Inside a DIN rail relay socket, one conductor joins the common screw terminal to the relay's common contact. In mm: X from the centre plane, Y from the lower end, Z forward from the rear.

- Carry 10 A continuously, at -40 to 70 °C.
- Screw: axis X -3.75, Y 71.6. Its flat 1.9 tip bears at Z 11.1 with 1.5 kN, opposite a wire.
- Cage round this end: 3.58 wide inside, Y 69.2 to 74.
- Contact: two leaves, 4.8 wide on X 0, on opposite faces 0.76 apart, about Y 37.9, Z 21.5 to 25.
- Posts 3.2 wide on X 0 rise to Z 21.4 at Y 37.9, 43.1 and 48.3. The first takes the contact's 10 N.
- Supports near Y 40 and 67 hold the part between Z 10.24 and 11.2.
- Clearance 3 to other load conductors, right of X 2.05 and over the other posts.
- 500,000 a year.

The leaves fix the strip at 0.76 mm, and it must carry 10 A and take 1.5 kN from the screw. I stamp and bend it from brass C260 in a progressive die, which pays at 500,000 a year, and tin it before welding the leaves.

The run is 4 mm wide. It passes about 0.5 mm left of the posts and 4.1 mm left of the other conductors' lane. That width would not enter the cage, so the tongue narrows to 3.4 mm. It is the smallest section: 10 A / (3.4 x 0.76 mm) = 3.9 A/mm². Temperature rise and denting are to be tested: 1,500 N on a 1.9 mm tip is about 530 MPa.

One bend turns the strip forward into the contact's plane. The riser stays beside the post, and only its top 3.5 mm reaches across the centre as a pad. The post then stands under the pad, and electrodes reach both faces.

The model, in build123d:

```python
"""COM bar."""

from build123d import *

PLAY = 0.1
HALF = 7.8
LENGTH = 76.4
COLUMN = 3.75
NC_Y, TIER_RISE = 54.8, 8.4
NC_FACE, TIER_STEP = 61, 18.5
NO_Y, NO_FACE = NC_Y + TIER_RISE, NC_FACE - TIER_STEP
COM_Y, COM_FACE = NO_Y + TIER_RISE, NO_FACE - TIER_STEP
COIL_Y, COIL_FACE = 4.8, 29
TIERS = NC, NO, COM, COIL = (NC_Y, NC_FACE, 1), (NO_Y, NO_FACE, 1), (COM_Y, COM_FACE, 1), (COIL_Y, COIL_FACE, -1)  # screw height, face, side of the wire
TERMINALS = {"NC": (COLUMN, *NC), "NO": (COLUMN, *NO), "COM": (-COLUMN, *COM), "A2": (-COLUMN, *COIL), "A1": (COLUMN, *COIL)}
WELL_DEPTH = 4
COM_BLADE = 37.9
SCREW_L = 9
HEAD_SEAT = WELL_DEPTH - PLAY
TONGUE_DEPTH = HEAD_SEAT + SCREW_L
RELAY_LEAF_W = 4.8
RELAY_LEAF_Z = 21.5
BAR_T, BAR_R, BAR_W = 0.76, 0.65, 4
TONGUE_W, TONGUE_TIP, TONGUE_ROOT, LEG_OFFSET = 3.4, 2.4, 4, 2.6
LANE_X = COLUMN - TONGUE_W / 2
RUN_Z = {"NC": 20.5, "NO": 15.5, "COM": COM_FACE - TONGUE_DEPTH, "coil": COIL_FACE - TONGUE_DEPTH}  # front faces
PAD_LAP = 3.5
PAD_TOP = RELAY_LEAF_Z + PAD_LAP


def box(x0, x1, y0, y1, z0, z1):
    """A plain block between these faces."""
    return Solid.make_box(abs(x1 - x0), abs(y1 - y0), abs(z1 - z0), Plane((min(x0, x1), min(y0, y1), min(z0, z1))))


def folded(path, thickness, radius):
    """The section of a strip that is bent along this centre line."""
    with BuildSketch() as section:
        for side in (Side.LEFT, Side.RIGHT):
            with BuildLine():
                FilletPolyline(*path, radius=radius + thickness / 2)
                offset(amount=thickness / 2, side=side)
            make_face()
    return section.sketch


def bar_path(name, blade):
    """Centre line (y, z) of a load bar: tongue, leg to the rear, run down, and riser in the blade's plane."""
    _, y, face, _ = TERMINALS[name]
    tongue, run = face - TONGUE_DEPTH - BAR_T / 2, RUN_Z[name] - BAR_T / 2
    leg = y - LEG_OFFSET - BAR_T / 2
    drop = [(leg, tongue), (leg, run)] if name != "COM" else []
    return [(y + TONGUE_TIP, tongue), *drop, (blade, run), (blade, PAD_TOP)]


name = "COM"
blade = COM_BLADE

x, y, face, _ = TERMINALS[name]
s, path = x / COLUMN, bar_path(name, blade)
with BuildPart() as bar:
    with BuildSketch(Plane.YZ.offset(-s * RELAY_LEAF_W / 2)):
        add(folded(path, BAR_T, BAR_R))
    extrude(amount=s * (RELAY_LEAF_W / 2 + LANE_X + BAR_W))
    # The tongue is narrowed for the cage
    add(box(s * (LANE_X + TONGUE_W), s * HALF, y - TONGUE_ROOT, LENGTH, face - TONGUE_DEPTH - TONGUE_ROOT, face), mode=Mode.SUBTRACT)
    # The bar keeps to its lane but for the pad, which stands clear for an electrode from each side
    with BuildSketch(Plane.YZ.offset(s * LANE_X)):
        Rectangle(LENGTH, NC_FACE, align=Align.MIN)
        with Locations((blade, RELAY_LEAF_Z + PAD_LAP / 2)):
            Rectangle(2 * BAR_T, PAD_LAP, mode=Mode.SUBTRACT)
    extrude(amount=-s * HALF, mode=Mode.SUBTRACT)

result = bar.part
```
